This is the housing under a vibrating hopper, 120 a year. Take the rear end, the centre line and the underside as zero. Below, four rubber mounts with M6 studs 8 mm long stand at 40 and 232 from the rear, 44 off centre. On top, at height 47, sits a steel vibrator block, 52 wide, with M6 threads in its underside at 113 and 203 on the centre line. A driver box with M4 threads sits at 27, 18 off centre, and its leads come up between them. The rear end takes six M12 panel fittings, 18 up and 18 apart from -45 to 45, each with 8 mm of thread; they need wiring room behind. Each side takes an M12 screw plug at 163, 19 up, and one side two 4 mm lamps at 181 and 195, 30 up. The magnet pulls 40 N at 50 Hz. A heavy, stiff base is welcome. The shelf below the mounts is 252 long and 124 wide.

A folded box would be lighter, but here mass steadies the drive, and M12 fittings and mount studs want thick walls to screw into. So I mill a block of 6061, 250 x 120 x 47 mm, hollow from below. It comes to about 2.2 kg.

The main pocket is 234 x 64 and 37 deep. That leaves a 10 mm roof under the vibrator, 8 mm end walls that match the fittings' thread, and side walls of 28 mm, in which the mounts' M6 holes sit nearly central. Behind the rear fittings a cross pocket of 18 x 112 widens the room, since the outer ones stand in line with the thick walls.

Vibrator and driver are screwed from below through the roof, so no heads lie on top, and a 14 mm hole lets the leads through. The pockets' corners have a radius of 8.5 mm, so a stout cutter can reach the full depth.

The part in build123d (millimetres):

```python
"""Hopper base. z = 0 is the foot of the rubber mounts, so the underside lies at z = 15."""

from build123d import *

PITCH = {3: 0.5, 4: 0.7, 5: 0.8, 6: 1, 8: 1.25, 10: 1.5, 12: 1, 16: 1.5}
CLEAR = {3: 3.4, 4: 4.5, 5: 5.5, 6: 6.6, 8: 9}
UPWARD = (0, 0, 1)
DOWNWARD = (0, 0, -1)
LEFT = (-1, 0, 0)
FRONT = (0, -1, 0)
CUT = Mode.SUBTRACT
MOUNT_H = 15
HOPPER_L, HOPPER_W, HOPPER_H, HOPPER_FEET, HOPPER_FEET_X = 250, 120, 47, (96, 44), 136
HOPPER_POCKET, PORT_POCKET, PORT_POCKET_X = (234, 64, 37), (18, 112), 17
HOPPER_SOCKETS, HOPPER_SWITCH_Y = (-45, -27, -9, 9, 27), 45  # inputs and outputs, RS485 twice, USB, power: all round M12
SIDE_PLUG, SIDE_LAMPS, SIDE_LAMP_Z = (163, 34), (181, 195), 45
HOPPER_TOP = MOUNT_H + HOPPER_H
DRIVE_X = 85
DRIVER_X = 27


def on(x, y, z, way=UPWARD):
    """A place on a face; way points out of it."""
    return Location(Plane((x, y, z), z_dir=way))


def corners(dx, dy, z, way=UPWARD, x=0, y=0):
    return [on(x + i * dx, y + j * dy, z, way) for i in (-1, 1) for j in (-1, 1)]


def within(frames, places, lift=0):
    """The places as they lie in each frame, lifted off their face by what a screw clamps there."""
    return [f * p * Pos(0, 0, lift) for f in (frames if isinstance(frames, list) else [frames]) for p in places]


def lifted(places, lift):
    return within(Pos(), places, lift)


def drill(places, d, depth):
    with Locations(*places):
        Cylinder(d / 2, depth, align=(Align.CENTER, Align.CENTER, Align.MAX), mode=CUT)


def tap(places, m, depth):
    """A blind thread; its core hole goes three pitches further."""
    drill(places, m, depth)
    drill(places, m - PITCH[m], depth + 3 * PITCH[m])


def slab(length, width, z0, z1, r=0, x=0, y=0, mode=Mode.ADD, taper=0):
    with BuildSketch(Plane.XY.offset(z0)) as plan:
        with Locations((x, y)):
            RectangleRounded(length, width, r) if r else Rectangle(length, width)
    extrude(plan.sketch, amount=z1 - z0, taper=taper, mode=mode)


HOPPER_MOUNTS = corners(*HOPPER_FEET, MOUNT_H, DOWNWARD, x=HOPPER_FEET_X)
HOPPER_ROOF = MOUNT_H + HOPPER_POCKET[2]
WEIGHT_SCREWS = [on(DRIVE_X + x, 0, HOPPER_TOP, DOWNWARD) for x in (28, 118)]
DRIVER_SCREWS = [on(DRIVER_X, s * 18, HOPPER_TOP, DOWNWARD) for s in (-1, 1)]
SIDE_PLUGS = [on(SIDE_PLUG[0], s * HOPPER_W / 2, SIDE_PLUG[1], (0, s, 0)) for s in (-1, 1)]
HOPPER_LAMPS = [on(x, -HOPPER_W / 2, SIDE_LAMP_Z, FRONT) for x in SIDE_LAMPS]
HOPPER_WALL = (HOPPER_W - HOPPER_POCKET[1]) / 2
PORT_Z = MOUNT_H + 18
*HOPPER_PORTS, HOPPER_SWITCH = [on(0, y, PORT_Z, LEFT) for y in (*HOPPER_SOCKETS, HOPPER_SWITCH_Y)]

with BuildPart() as base:
    slab(HOPPER_L, HOPPER_W, MOUNT_H, HOPPER_TOP, 6, HOPPER_L / 2)
    slab(*HOPPER_POCKET[:2], MOUNT_H, HOPPER_ROOF, 8.5, HOPPER_L / 2, mode=CUT)
    slab(*PORT_POCKET, MOUNT_H, HOPPER_ROOF, 8.5, PORT_POCKET_X, mode=CUT)
    tap(HOPPER_MOUNTS, 6, 10)
    roof = HOPPER_TOP - HOPPER_ROOF
    drill(lifted(WEIGHT_SCREWS, roof), CLEAR[6], roof)
    drill(lifted(DRIVER_SCREWS, roof), CLEAR[4], roof)
    drill([on(DRIVER_X, 0, HOPPER_TOP)], 14, roof)  # cable way
    drill([*HOPPER_PORTS, HOPPER_SWITCH], 12, (HOPPER_L - HOPPER_POCKET[0]) / 2 + 2)
    drill(SIDE_PLUGS, 12, HOPPER_WALL)
    drill(HOPPER_LAMPS, 4, HOPPER_WALL)

result = base.part
```
